Each rotor of our survey drone stands on an arm, and you have its middle length: the beam between two metal end pieces. There are 800 to make a year.

The end pieces' shoulders are 145 mm apart. Each has a tongue, 19.8 mm across and 20 mm long, that is bonded inside the beam and also held by a 3 mm pin from above, 10 mm from the shoulder. The pins are 5 mm long and must not reach the wires. The inner end piece is 26 mm outside and the outer one 22 mm, and the beam should run flush into both.

The rotor lifts with up to 38 N, 44 mm beyond the outer shoulder. Its blades pass at about 88 Hz in hover, and at up to 102 Hz with the heaviest load, so the arm should first bend well above that. Three leads lie coiled inside and need a clear 17 mm. It works outdoors in rain.

Strength is no problem: 38 N x 189 mm is 7.2 N m at the inner end, and that makes only 6.4 MPa there. Stiffness decides the shape.

I start from drawn 6061 tube with a 20 mm bore. The bore leaves 0.1 mm round each tongue for adhesive, and gives the leads more than their 17 mm. The outside is turned to a straight taper, from 26 mm at the inner end to 22 mm at the outer. That meets both end pieces flush and puts the metal where the bending is. A plain 22 mm tube would have a quarter of the stiffness at the root, 3,645 against 14,580 mm⁴. I estimate the first bending of the whole arm at 115 Hz, to be confirmed by a ring test. That is 31% above 88 Hz but only 13% above 102 Hz, so with the heaviest load the margin is thin. If the arm rings any lower, the beam's outer end and its end piece must grow from 22 to 24 mm, which cuts the beam's own deflection by a fifth.

A 3.2 mm hole near each end goes through the upper wall only. The pin is bedded there in adhesive. Anodising keeps the weather off.

The model, in CadQuery:

```python
"""Arm beam."""

import cadquery as cq

MOTOR_R = 410
LOBE_R = 146
SOCKET_L = 48
ARM_ROOT_D, ARM_TIP_D = 26, 22  # the arm first bends at 115 Hz, above the blades' passing in hover (81 to 102 Hz, with the load)
BEAM_BORE = 20
TONGUE_L = 20
BEAM_PIN_HOLE = 3.2
NECK_L = 27
POD_NECK_X = -44
MOUTH_R = LOBE_R + SOCKET_L
BEAM_L = MOTOR_R + POD_NECK_X - MOUTH_R - NECK_L


def beam_r(x):
    return (ARM_ROOT_D + (ARM_TIP_D - ARM_ROOT_D) * x / BEAM_L) / 2


BEAM_PINS = [(x, 0, beam_r(x)) for x in (TONGUE_L / 2, BEAM_L - TONGUE_L / 2)]
BEAM_PIN_DEPTH = (ARM_ROOT_D - BEAM_BORE) / 2 + 0.5
BEAM_OUTSIDE = [(0, beam_r(0)), (BEAM_L, beam_r(BEAM_L))]

beam = (
    cq.Workplane("XY")
    .polyline([(0, BEAM_BORE / 2), *BEAM_OUTSIDE, (BEAM_L, BEAM_BORE / 2)])
    .close()
    .revolve(360, (0, 0, 0), (1, 0, 0))
)
for pin in BEAM_PINS:
    beam = beam.cut(
        cq.Workplane("XY", origin=pin).circle(BEAM_PIN_HOLE / 2).extrude(-BEAM_PIN_DEPTH)
    )

result = beam
```
